On an exoskeleton's footplate the wearer's shoe is strapped down at the instep. This piece stops its heel from sliding back or sideways.

Datum: a point on the plate's top, in the middle of the heel's curve; y points back, z up.

- Plate: two M3 threads at x ±22, y −8.
- Shoe heel: rounded, about 38 mm in radius round the datum.
- A rubber mat is glued on top under the heel: 62 mm wide, y −17 to 29, 5 mm thick.
- Load: the wearer's shank and foot, 6 kg, brought up short at 3 g, push back with 180 N at 35 mm height, shared by left and right.
- Shoes are forced in many times a day; it must spring back.
- No sharp corners toward the shoe.
- Yearly need: 140.

Something that is pushed aside all day and must return calls for a spring. I cut it from 1.52 mm stainless spring steel 301 and bend up two tabs. One curved wall would have to be formed in a tool, whereas two flat tabs need only two straight bends.

The tabs stand at 27° to either side of the middle, so together they hold the heel back and centred. Their inner faces are 39.5 mm from the datum, just outside the shoe. Each is 24 mm wide and ends 46 mm above the plate, with rounded corners, leaning toward the other.

At that angle each takes 90 / cos 27° = 101 N. At the foot of the bend, 101 N × 34 mm over 24 × 1.52 mm gives about 370 MPa. Soft aluminium sheet would stay bent; hard 301 springs back. Hard sheet cracks in a tight bend, so the inner radius is 6.5 mm, over four thicknesses.

The base lies flat under the mat, and two 3.4 mm holes take its screws.

The model, in build123d:

```python
"""Heel cup."""

from build123d import *

SIDES = {1: "left", -1: "right"}
HEEL_SCREWS = [(-22, -8), (22, -8)]
HEEL_T, HEEL_TAB, HEEL_TAB_W, HEEL_TAB_R, HEEL_TAB_AT, HEEL_TAB_ANGLE, HEEL_BEND, HEEL_LEAN = 1.52, 38, 24, 8, 33, 27, 6.5, 6
X, Y, Z = Vector(1, 0, 0), Vector(0, 1, 0), Vector(0, 0, 1)
CUT, KEEP = Mode.SUBTRACT, Mode.INTERSECT
CLEAR = {3: 3.4, 4: 4.5, 5: 5.5, 6: 6.6, 8: 9}


def both_sides(half):
    return [*half, *[(-p[0], *p[1:]) for p in reversed(half) if p[0]]]


def along(at, way):
    """The place at a point whose Z points the given way."""
    return Plane(origin=at, z_dir=way).location


def outline(corners, discs=(), holes=()):
    """A sketch through corners (x, y) or (x, y, radius), with discs (x, y, diameter) added and holes taken out."""
    area = sum(a[0] * b[1] - a[1] * b[0] for a, b in zip(corners, corners[1:] + corners[:1]))
    with BuildSketch() as sketch:
        if corners:
            Polygon(*[c[:2] for c in (corners if area > 0 else corners[::-1])], align=None)
        for corner in corners:
            if len(corner) > 2:
                fillet(sketch.vertices().sort_by_distance((*corner[:2], 0))[0], corner[2])
        for circles, mode in ((discs, Mode.ADD), (holes, CUT)):
            for x, y, d in circles:
                with Locations((x, y)):
                    Circle(d / 2, mode=mode)
    return sketch.sketch


def level(axis, at):
    """The sketch plane square to an axis: (y, z) on X, (x, z) on Y, (x, y) on Z."""
    return Plane.YZ.offset(at) if axis is X else Plane.XZ.offset(-at) if axis is Y else Plane.XY.offset(at)


def pad(sketch, axis, start, end, mode=Mode.ADD):
    extrude(level(axis, min(start, end)) * sketch, abs(end - start), dir=axis, mode=mode)


def boss(points, way, d, length, mode=Mode.ADD):
    with Locations(*[along(p, way) for p in points]):
        Cylinder(d / 2, length, align=(Align.CENTER, Align.CENTER, Align.MIN), mode=mode)


def cone(points, way, d0, d1, length, mode=Mode.ADD):
    with Locations(*[along(p, way) for p in points]):
        Cone(d0 / 2, d1 / 2, length, align=(Align.CENTER, Align.CENTER, Align.MIN), mode=mode)


def drill(points, way, d, depth, lead=0.0):
    """Holes, with a lead-in or countersink of 45 degrees."""
    boss(points, way, d, depth, CUT)
    if lead:
        cone(points, way, d + 2 * lead, d, lead, CUT)


HEEL_BASE = both_sides([(32, -18, 5), (32, 12, 8), *[tuple((Rot(0, 0, -HEEL_TAB_ANGLE) * Pos(x, HEEL_TAB_AT)).position)[:2] for x in (HEEL_TAB_W / 2, -HEEL_TAB_W / 2)], (0, 30)])


def heel_tab(side, foot, root):
    """From foot to root it is straight; above, it leans toward the other tab."""
    half, top = HEEL_TAB_W / 2, root + HEEL_TAB
    corners = [(-half, foot), (half, foot), (half, root + 12, 10), (half + HEEL_LEAN, top - 12, 10), (half + HEEL_LEAN, top, 4), (HEEL_LEAN - half, top, HEEL_TAB_R), (-half, root + 12, 30)]
    return outline([(side * x, *rest) for x, *rest in corners])


outer = HEEL_BEND + HEEL_T
back, top, tabs = HEEL_TAB_AT + outer, outer + HEEL_TAB, {}
for side in SIDES:
    with BuildPart() as tabs[side]:
        pad(outline([(HEEL_TAB_AT - 1, 0), (back, 0, outer), (back, top), (back - HEEL_T, top), (back - HEEL_T, HEEL_T, HEEL_BEND), (HEEL_TAB_AT - 1, HEEL_T)]), X, -HEEL_TAB_W, HEEL_TAB_W)
        pad(heel_tab(side, 0, outer), Y, 0, back, KEEP)
with BuildPart() as part:
    pad(outline(HEEL_BASE), Z, 0, HEEL_T)
    for side, tab in tabs.items():
        add(tab.part, rotation=(0, 0, side * HEEL_TAB_ANGLE))
    drill([(x, y, 0) for x, y in HEEL_SCREWS], Z, CLEAR[3], HEEL_T)

result = part.part
```
